A rack drive lifts a puppet and must not run back when the hand lets go. Inside its knob, a spring presses a friction disc on the housing plate. Design that disc; 400 a year.

Datum: the plate's outer face and the shaft's axis.

- The shaft is 4.95 mm in diameter.
- The knob's recess is 25 mm wide, and its floor lies 5.0 mm from the plate.
- The wave spring lies on that floor. It measures 18.6 mm inside and 24.6 mm outside, is 5.6 mm long when free, and has 33 N/mm. It needs centring, and should not be pressed below 3.4 mm.
- The plate is hard-anodised aluminium.

The disc alone should hold 67 N mm at a friction of only 0.1. It turns slowly and dry, and must not stick or squeak.

Thickness sets the spring force. A 1.5 mm disc leaves 3.5 mm for the spring, which is squeezed by 2.1 mm and presses with 69 N.

The rubbing radius does the rest. Only a rim from 9.3 to 12.3 mm touches the plate; inside it the face is relieved by 0.3 mm. That gives 0.1 × 69 N × 10.8 mm = 75 N mm. A disc that rubbed over its whole face would have a mean radius of about 8.5 mm and hold only 59.

Acetal slides evenly on hard anodising without grease. The disc is turned from rod, with the rim faced in a second chucking. Wear of 0.2 mm costs a tenth of the force.

An 18.2 mm boss centres the spring. It ends 4 mm from the plate, 1 mm short of the recess's floor. The bore is 5.1 mm.

The part in CadQuery (millimetres):

```python
"""Drag disc. Its rim rubs on the plate at z = 0; its boss centres the spring."""

import cadquery as cq

EDGE = 0.3
COLLAR_BORE = 5.1
SPRING_BORE = 18.6
SPRING_D = 24.6
DISC_T, DISC_RELIEF, DISC_BOSS_D, DISC_BOSS_L = 1.5, 0.3, SPRING_BORE - 0.4, 2.5

r, R, boss, rim, top = COLLAR_BORE / 2, SPRING_D / 2, DISC_BOSS_D / 2, SPRING_BORE / 2, DISC_T + DISC_BOSS_L

# A closed outline (radius, z) to revolve about Z.
half_section = [
    (r + EDGE, DISC_RELIEF), (rim, DISC_RELIEF), (rim, 0), (R, 0), (R, DISC_T - EDGE), (R - EDGE, DISC_T), (boss, DISC_T),
    (boss, top - EDGE), (boss - EDGE, top), (r, top), (r, DISC_RELIEF + EDGE),
]

result = cq.Workplane("XZ").polyline(half_section).close().revolve(360, (0, 0), (0, 1))
```
